- Seat for a direct-drive steering motor on a simulator's crossbar.
- Datum: the crossbar's axis at mid-length; x across, y away from the driver and 15° downward, z square to both. The bar is 42.4 mm across.
- Motor: 130 mm wide, underside at z = 75, with four M6 threads 14 mm deep at x = ±40, y = 40 and 110.
- Two upright steel cheeks, 8 mm thick, with inner faces at x = ±140. Each has 9 mm holes at y = 20 and 75, z = 42.
- Loads: 20 N·m of steering torque, reversing; motor and wheel of 10.7 kg at 2.2 g.
- The driver must not feel the seat give.
- Motor and seat are lifted in together. 20 a year.

Stiffness decides the thickness here. Over a span of 277 mm, a plate 190 mm wide and 6 mm thick twists by 20,000 × 277 / (12 × 206,000 × 3,420) = 0.0007 rad, or 0.04°, under full torque. At 3 mm it would be eight times that, and the driver would feel it. Stress is low, about 23 MPa with the motor's weight.

A channel folded from one S355 sheet gives the flat seat and both side flanges. It is laser cut with its holes, bent to a 10 mm inner radius and tumbled.

The outside measures 276.8 mm, so 1.6 mm is left at each cheek. Shim washers fill it, which takes up the scatter of bends and welds and lets the tray drop in with the motor on. The flanges reach down to z = 25, below the cheek holes and 3.8 mm clear of the crossbar. M6 × 16 screws get 10 mm of thread in the motor.

The model, in OpenSCAD:

```openscad
// Wheel tray.

$fn = 96;

CHEEK_X = 140;
WHEEL_TRAY_T = 6;
WHEEL_TRAY_Z = 75;
WHEEL_TRAY_Y = [-50, 140];
WHEEL_TRAY_LEG = 50;
WHEEL_TRAY_BEND = 10;
CHEEK_BOLTS = [[20, 42], [75, 42]];
TRAY_SHIM = 1.6;
WHEEL_SCREWS = [for (x = [-40, 40], y = [40, 110]) [x, y]];
CLEAR_6 = 6.6;
CLEAR_8 = 9;
eps = 0.01;

t = WHEEL_TRAY_T;
x = CHEEK_X - TRAY_SHIM;
low = WHEEL_TRAY_Z - WHEEL_TRAY_LEG;

// A plate from low to top, with its two upper corners rounded.
module arch(half_width, low, top, radius) {
    hull() {
        for (side = [-1, 1])
            translate([side * (half_width - radius), top - radius])
                circle(radius);
        translate([-half_width, low])
            square([2 * half_width, 1]);
    }
}

// The section of a strip, bent to that inner radius.
module band(thickness, radius) {
    difference() {
        arch(x, low, WHEEL_TRAY_Z, radius + thickness);
        arch(x - thickness, low - eps, WHEEL_TRAY_Z - thickness, radius);
    }
}

difference() {
    translate([0, WHEEL_TRAY_Y[1], 0])
        rotate([90, 0, 0])
            linear_extrude(WHEEL_TRAY_Y[1] - WHEEL_TRAY_Y[0])
                band(t, WHEEL_TRAY_BEND);

    for (p = CHEEK_BOLTS)
        translate([-CHEEK_X, p[0], p[1]])
            rotate([0, 90, 0])
                cylinder(d = CLEAR_8, h = 2 * CHEEK_X);

    for (p = WHEEL_SCREWS)
        translate([p[0], p[1], WHEEL_TRAY_Z - t - eps])
            cylinder(d = CLEAR_6, h = t + 2 * eps);
}
```
